A goods carrier's steel hull needs its rear wall, which is also where the operator finds the switches and the battery comes out. Heights are from the hull floor's underside, widths from the centre, mm.

1. It closes a hull 574 wide, from the floor's rear edge up to a cross-tube whose lower rear edge is 399 up and 21 further back than the floor's edge.
2. A battery 324 wide slides out level, between heights 23 and 206.
3. Its sealed cover has M5 screws at ±184 (94 above, at and below the cover's centre) and at ±62 (110.5 above and below).
4. It carries two 60 mm fans (screws on 50), two M12 cable handles at ±150, an isolator (collar 51.4, four M5 on 56 square, body 68), a 22 mm stop button, a 30 mm gauge, a 24 mm charge socket and a 12 mm aerial.
5. Switches must be readable by someone standing behind.
6. Rain and hosing; hand loads only; 300 a year.

Everything here is a hole in a wall under hand loads, so a 2.28 mm S235 sheet does it, laser cut with all its holes and then bent twice.

The lower face leans back 9 degrees and holds the battery opening, 340 x 200. That leaves 8 each side of the pack. Ten 6.4 holes round it take press-in nuts for the cover. Above lie the fans, side by side at ±36, with the two cable handles in the same row.

The upper face is the console. Bent straight from the lower face to the cross-tube, it would look up by only 21 degrees. A short ledge first steps it 30 outward, so it faces up by 43 degrees and can be read from above. It is 94 deep, enough for the isolator's 68 body between the upper bend and the top edge. The isolator's four screw holes stop its body turning with the knob.

CAD program (build123d, mm):

```python
"""Stern plate. Z is up from the ground, 132 below the hull floor's underside; Y runs rearward from midway between the axles."""

import math
from build123d import *

SHEET = 2.28
BEND_R = 3.2
CLEAR = {3: 3.4, 4: 4.5, 5: 5.5, 6: 6.6, 8: 9, 10: 11, 12: 13.5}  # clearance holes by thread
CLINCH = {5: (6.4, 8.7, 2), 6: (8.7, 11, 4)}  # self-clinching nuts: shank, body, height
SKIN = 3
WALL_X = 290
HULL_X, FLOOR_Z = WALL_X - SKIN, 132
STERN = [(697, FLOOR_Z), (749, 445), (779, 464), (715.5, 533)]  # y, z of its outer face
FAN_BORE = 57
FAN_SCREW_PITCH = 50
FAN_X = 36
RELEASE_X = 150
RELEASE_THREAD = 12
STERN_ROW = 273
HATCH_OPENING = (340, 200)
HATCH_UP = 120
HATCH_SCREWS = [(x, HATCH_UP + v) for x in (-184, 184) for v in (-94, 0, 94)] + [(x, HATCH_UP + v) for x in (-62, 62) for v in (-110.5, 110.5)]
ISOLATOR_SCREWS = [(x, y) for x in (-28, 28) for y in (-28, 28)]
CONSOLE = {"isolator": (150, 52), "stop": (40, 22.5), "gauge": (-50, 30.5), "charge": (-130, 24.5), "aerial": (-205, 12.5)}  # x, hole
RIGHT = (-1, 0, 0)


def outline(points):
    """A face through the corners, facing +Z whichever way they run."""
    turn = sum(a[0] * b[1] - a[1] * b[0] for a, b in zip(points, [*points[1:], points[0]]))
    return Face(Wire.make_polygon([(p[0], p[1], 0) for p in (points if turn > 0 else points[::-1])]))


def beside(points, distance, closed=False):
    """The corners of the line that runs so far to the left of the given one."""
    corners = [Vector(*p) for p in points]
    ends = list(zip(corners, corners[1:] + corners[:1]))[: None if closed else -1]
    normals = [(b - a).normalized().rotate(Axis.Z, 90) for a, b in ends]
    pairs = zip(normals[-1:] + normals, normals) if closed else zip(normals[:1] + normals, normals + normals[-1:])
    return [tuple(p + (m + n) * (distance / (1 + m.dot(n))))[:2] for p, (m, n) in zip(corners, pairs)]


def bent(points, thickness, radius=BEND_R):
    """Section of a bent sheet whose metal lies to the left of the points."""
    back = beside(points, thickness)
    with BuildSketch() as section:
        add(outline([*points, *back[::-1]]))
        for a, b, c, behind in zip(points, points[1:], points[2:], back[1:]):
            turns_left = (b[0] - a[0]) * (c[1] - b[1]) > (b[1] - a[1]) * (c[0] - b[0])
            for corner, outside in ((b, turns_left), (behind, not turns_left)):
                fillet(section.vertices().sort_by_distance((*corner, 0))[0], radius + thickness * outside)
    return section.sketch


STERN_FACE, _, CONSOLE_FACE = (Plane((0, *a), x_dir=RIGHT, z_dir=(0, b[1] - a[1], a[0] - b[0])) for a, b in zip(STERN, STERN[1:]))
CONSOLE_FACE = Plane(CONSOLE_FACE.location * Pos(0, math.dist(*STERN[2:]) / 2))
FAN_SCREWS = [(a * FAN_SCREW_PITCH / 2, b * FAN_SCREW_PITCH / 2) for a in (-1, 1) for b in (-1, 1)]

with BuildPart() as stern:
    extrude(Plane.YZ * bent(STERN, SHEET), HULL_X, both=True)
    with BuildSketch(STERN_FACE):
        with Locations((0, HATCH_UP)):
            RectangleRounded(*HATCH_OPENING, 5)
        with Locations(*HATCH_SCREWS):
            Circle(CLINCH[5][0] / 2)
        with Locations((-FAN_X, STERN_ROW), (FAN_X, STERN_ROW)):
            Circle(FAN_BORE / 2)
            with Locations(*FAN_SCREWS):
                Circle(CLEAR[4] / 2)
        with Locations((-RELEASE_X, STERN_ROW), (RELEASE_X, STERN_ROW)):
            Circle(RELEASE_THREAD / 2 + 0.25)
    with BuildSketch(CONSOLE_FACE):
        for x, hole in CONSOLE.values():
            with Locations((-x, 0)):
                Circle(hole / 2)
        with Locations((-CONSOLE["isolator"][0], 0)), Locations(*ISOLATOR_SCREWS):
            Circle(CLEAR[5] / 2)
    extrude(amount=-SHEET, mode=Mode.SUBTRACT)

result = stern.part
```
